One standard servo works the parcel release under a drone, and this piece stands it on the carrier's tray. Taking as datum the tray's surface below the middle of the servo, in the plane where its ears seat, the case is 40.4 x 20 mm with its long side level, its centre is 32.5 mm up, it reaches 26.7 mm behind the ears, and its ears have four holes on 49.5 x 10 mm. The tray has two M3 holes 36 mm apart, 15 mm behind the ears' plane, and the aircraft's belly is 51.5 mm above it. The servo gives up to 2 N m, and a snagged hook can push its shaft sideways with 260 N, through a crank 20.4 mm in front of the ears' plane. It hangs in the open air and light rain; 100 a year.

An upright plate with one foot is enough, so I cut it from 3 mm 5052 and bend it once. The sideways push of 260 N then runs parallel to the plate, its stiff direction. As it acts 20.4 mm in front, it also twists the plate with 5.3 N m. That makes about 30 MPa of shear in the full-width part and 80 MPa of bending beside the window, and 5052-H32 yields only at about 190 MPa.

The plate is 60 mm wide and 47.5 mm high, 4 mm short of the belly. A 41 x 20.5 mm window lets the case through with a little play, and four 3.4 mm holes take the ears' screws, so the servo can be lined up before they are tightened. The window leaves 16 mm of full-width plate between the bend and the case.

The foot turns back under the servo, where there is room beneath the case, and ends 22 mm behind the ears' plane. Its two screws are 36 mm apart. A push of 260 N at 32.5 mm height pulls on one of them with about 235 N. It also acts 35.4 mm in front of their line, which with the push itself puts about 287 N of shear on each. An M3 takes both easily. Anodising keeps off the weather.

The part in build123d (millimetres):

```python
"""Servo bracket. Origin on the tray, under the middle of the servo, in the face that its ears lie on."""

from build123d import *

M3_CLEAR = 3.4
PARCEL, PARCEL_Z, HEADROOM = (200, 154, 115), 131, 5  # the parcel's size, the height of its underside above the ground, and the room over it
TRAY_T = 2.5
TRAY_Z = PARCEL_Z + PARCEL[2] + HEADROOM
CRANK_Z = 286
SERVO_HOLES = (49.5, 10)
SERVO_WINDOW = (41, 20.5, 1)
BRACKET_T, BRACKET_W, BRACKET_FOOT, BRACKET_TOP, BRACKET_SCREW, BRACKET_PITCH = 3, 60, 22, 301, 15, 36
CUT = Mode.SUBTRACT


def strip(points, t, radius=None):
    """The edge view of a bent sheet: points along its middle; the inside radius is one thickness unless given."""
    with BuildSketch() as edge_view:
        with BuildLine():
            FilletPolyline(*points, radius=(radius or t) + t / 2)
        trace(line_width=t)
    return edge_view.sketch


t, floor = BRACKET_T, TRAY_Z + TRAY_T
edge_view = strip([(t / 2, BRACKET_TOP - floor), (t / 2, t / 2), (BRACKET_FOOT, t / 2)], t)
with BuildPart() as bracket:
    extrude(Plane.YZ * edge_view, BRACKET_W / 2, both=True)
    with BuildSketch(Plane.XZ):
        with Locations((0, CRANK_Z - floor)):
            RectangleRounded(*SERVO_WINDOW)
            with GridLocations(*SERVO_HOLES, 2, 2):
                Circle(M3_CLEAR / 2)
    extrude(amount=-t, mode=CUT)
    with Locations((0, BRACKET_SCREW, t)):
        with GridLocations(BRACKET_PITCH, 0, 2, 1):
            Hole(M3_CLEAR / 2, t)

result = bracket.part
```
